- Closes the filter room of a vacuum pump's oil tank and lets the cleaned gas out. It comes off once a year to change the filter.
- Tank face: 72 × 72 mm with a 56 mm round opening, a 1 mm flat gasket and four M6 screws at ±27.5 mm from the centre, which is the datum.
- A coil spring, 31.5 mm outside with 3 mm wire, pushes on the cover's inner side with 61 N to hold the filter. It must stay centred, and its seat lies level with the gasket face.
- Outlet: G1/2 female thread on the centre, for a user's pipe.
- Up to 0.5 bar inside from back-pressure in the pipe, which must stay open; warm, oily gas.
- 3,000 a year.

A flat plate with a boss, ribs and no undercuts suits pressure die casting in A380. The thread and screw holes are machined afterwards. Sides and boss have 2° of draft.

The load is small: 0.05 N/mm² × 2,460 mm² + 61 N = 184 N, or 46 N a screw. The 6.5 mm plate is there for a flat gasket face.

A blocked pipe would go past this load. The pump has no relief valve, and 0.5 bar takes only 0.05 N/mm² × 105,000 mm³ a turn / 2π = 0.84 N·m of the motor's 2.6 N·m. The pump's instructions must therefore forbid a shut-off valve or plug in the exhaust pipe.

Inside, the plate is hollowed by 3 mm, leaving four ribs level with the gasket face. The spring stands on them. Gas passes between the ribs beneath the coil, so the spring does not choke the outlet. Four lugs, 4 mm high, stand 0.5 mm outside the spring and centre it.

The boss rises to 15 mm, which gives the G1/2 thread its length without thickening the whole plate. It is 29 mm across, leaving about 4 mm round the thread.

The part in CadQuery (millimetres):

```python
"""Exhaust cover."""

import cadquery as cq

DIE_DRAFT = 2
G12 = 20.955
CLEAR = {4: 4.5, 5: 5.5, 6: 6.6}
FILTER_MOUTH = 56
EXHAUST_W, EXHAUST_T, EXHAUST_R = 72, 6.5, 5
EXHAUST_SCREWS = [(x, v) for x in (-27.5, 27.5) for v in (-27.5, 27.5)]
PORT_D, PORT_H, EXHAUST_HOLLOW = 29, 15, 3
FILTER_SPRING = dict(wire=3, outer=31.5, active_coils=3, free_length=33)  # 61 N, against 25 N on a clogged cartridge


def exhaust_casting():
    outline = cq.Sketch().rect(EXHAUST_W, EXHAUST_W).vertices().fillet(EXHAUST_R).reset()
    plate = cq.Workplane("XY").placeSketch(outline).extrude(EXHAUST_T, taper=DIE_DRAFT)
    boss = (
        cq.Workplane("XY", origin=(0, 0, EXHAUST_T))
        .circle(PORT_D / 2)
        .extrude(PORT_H - EXHAUST_T, taper=DIE_DRAFT)
    )
    # hollow between four ribs, on which the spring stands
    sectors = (
        cq.Sketch()
        .circle(FILTER_MOUTH / 2)
        .rect(EXHAUST_W, 3, angle=45, mode="s")
        .rect(EXHAUST_W, 3, angle=135, mode="s")
    )
    hollow = cq.Workplane("XY").placeSketch(sectors).extrude(EXHAUST_HOLLOW, taper=6)
    feet = (
        cq.Workplane("XY")
        .polarArray(FILTER_SPRING["outer"] / 2 + 3, 45, 360, 4)
        .rect(5, 3)
        .extrude(-4, taper=6)
    )
    return (
        plate.union(boss)
        .edges(
            cq.selectors.BoxSelector(
                (-EXHAUST_W, -EXHAUST_W, EXHAUST_T - 0.1),
                (EXHAUST_W, EXHAUST_W, EXHAUST_T + 0.1),
            )
        )
        .fillet(1)
        .cut(hollow)
        .union(feet)
    )


result = (
    exhaust_casting()
    .faces(">Z")
    .workplane(origin=(0, 0, 0))
    .hole(G12)
    .pushPoints(EXHAUST_SCREWS)
    .hole(CLEAR[6])
)
```
